The crankcase of a water pump is filled with oil through a boss on its roof. The closure must come off without special tools and let the case breathe as the oil warms.

Interfaces, measured down from the top face of the boss:
- Plain bore 22.8 mm to a depth of 4.5 mm
- Thread M22 × 1.5 from there to 16 mm
- O-ring 19 × 2, sealing in the plain bore

Conditions:
- Oil splash from the crank below, hose spray from above
- Slight pressure changes only, no mechanical load beyond tightening
- Opened by hand or with an ordinary spanner

Quantity: 6,000 a year.

PA6 stands warm oil and moulds cheaply. The thread and O-ring groove are turned afterwards, so the mould needs no unscrewing core.

The neck is 13 mm long and carries thread below the groove. The groove floor is 19.6 mm across, which leaves 1.6 mm to the bore wall and squeezes the 2 mm ring by 20 %. Since the ring seals sideways, the cap needs little tightening.

A 30 mm hexagon, 7.5 mm high, takes a spanner, and the dome above it gives fingers a hold. The neck is hollow, 16 mm across, and narrows to a 3 mm bore in a stem under the top of the dome. The vent is a 1.5 mm hole drilled across this stem. It sits 14.5 mm above the boss, away from most of the splash, and oil that gets into the stem can drip back.

A vent straight up through the dome would have nothing over it, and hose spray from above would get into the oil. So the top of the dome is a roof, 24 mm across on the 10 mm stem. It reaches 7 mm past each end of the vent, and its rim is 1.75 mm above the vent's lower edge, so only spray within 14° of level can strike the vent directly. The floor of the gap under the roof falls outward and sheds water. The cap still has to be tested under the hose.

Two slides in the mould form the gap. If it were turned from the solid, the top would be moulded over 7 mm thick and would sink.

A ring-shaped hollow in the underside of the hexagon thins the plastic there, which limits sink marks.

The part in FreeCAD (millimetres):

```python
"""Filler cap."""

import math

import FreeCAD as App
import Part
from FreeCAD import Vector

FILLER_THREAD = 22
CAP_AF, CAP_HEX, CAP_DOME_D, CAP_HIGH = 30, 7.5, 24, 18.5
CAP_NECK, CAP_BORE, CAP_GROOVE, CAP_GROOVE_D, VENT_D = 13, 16, (-4, -1), 19.6, 1.5
CAP_ROOM, STEM_BORE, STEM_D, ROOF_GAP, VENT_Z = 10, 3, 10, (13, 15.5), 14.5  # the dome's top is a roof that keeps hose spray off the vent


def outline(corners):
    """A closed outline; a third number rounds that corner."""
    points = [Vector(c[0], 0, c[1]) for c in corners]
    bends = []
    for i, c in enumerate(corners):
        p = points[i]
        if len(c) == 3:
            r = c[2]
            back = (points[i - 1] - p).normalize()
            ahead = (points[(i + 1) % len(points)] - p).normalize()
            half = back.getAngle(ahead) / 2
            middle = p + (back + ahead).normalize() * (r / math.sin(half) - r)
            bends.append((p + back * (r / math.tan(half)), middle, p + ahead * (r / math.tan(half))))
        else:
            bends.append((p,))
    edges = []
    for i, bend in enumerate(bends):
        edges.append(Part.LineSegment(bends[i - 1][-1], bend[0]).toShape())
        if len(bend) == 3:
            edges.append(Part.Arc(*bend).toShape())
    return Part.Face(Part.Wire(edges))


def turned(*corners):
    """A round solid about z from the (radius, z) corners of its section."""
    return outline(corners).revolve(Vector(0, 0, 0), Vector(0, 0, 1), 360)


def hexagon():
    """The hexagon, its flats drafted by 1 degree."""
    rings = []
    for z in (0, CAP_HEX):
        r = (CAP_AF / 2 - z * math.tan(math.radians(1))) / math.cos(math.pi / 6)
        rings.append([Vector(r * math.cos(i * math.pi / 3), r * math.sin(i * math.pi / 3), z) for i in range(6)])
    low, high = rings
    sides = [low[::-1], high]
    for i in range(6):
        j = (i + 1) % 6
        sides.append([low[i], low[j], high[j], high[i]])
    faces = [Part.Face(Part.makePolygon(side + side[:1])) for side in sides]
    return Part.makeSolid(Part.Shell(faces))


def cap_hollows():
    """The ring that is cored out of the hexagon, the bore that ends in the stem, and the gap under the roof."""
    r = FILLER_THREAD / 2
    return [turned((r + 0.4, 0), (r + 2.4, 0), (r + 2.2, CAP_HEX - 2.5), (r + 0.6, CAP_HEX - 2.5)),
            turned((0, -CAP_NECK), (CAP_BORE / 2 + 0.3, -CAP_NECK), (CAP_BORE / 2, CAP_ROOM, 5), (STEM_BORE / 2, CAP_ROOM + 1), (STEM_BORE / 2, ROOF_GAP[1]), (0, ROOF_GAP[1])),
            turned((STEM_D / 2, ROOF_GAP[0]), (CAP_DOME_D / 2 + 1, ROOF_GAP[0] - 1), (CAP_DOME_D / 2 + 1, ROOF_GAP[1]), (STEM_D / 2, ROOF_GAP[1]))]


blank = False

r, (g0, g1) = FILLER_THREAD / 2, CAP_GROOVE
neck = [(r + 0.2, -CAP_NECK), (r + 0.4, 0)] if blank else [(r - 1, -CAP_NECK), (r, 1 - CAP_NECK), (r, g0), (CAP_GROOVE_D / 2, g0), (CAP_GROOVE_D / 2, g1), (r, g1), (r, 0)]
cap = hexagon().common(turned((0, 0), (19, 0), (19, CAP_HEX - 2.5), (CAP_AF / 2 - 0.5, CAP_HEX), (0, CAP_HEX)))
cap = cap.fuse(turned((0, -CAP_NECK), *neck, (CAP_DOME_D / 2 + 0.2, 1), (CAP_DOME_D / 2, CAP_HIGH - 1.5, 1.5), (0, CAP_HIGH)))
for hollow in cap_hollows():
    cap = cap.cut(hollow)
if not blank:  # the vent is drilled across the stem
    cap = cap.cut(Part.makeCylinder(VENT_D / 2, CAP_DOME_D, Vector(0, -CAP_DOME_D / 2, VENT_Z), Vector(0, 1, 0)))

result = cap.removeSplitter()
Part.show(result)
```
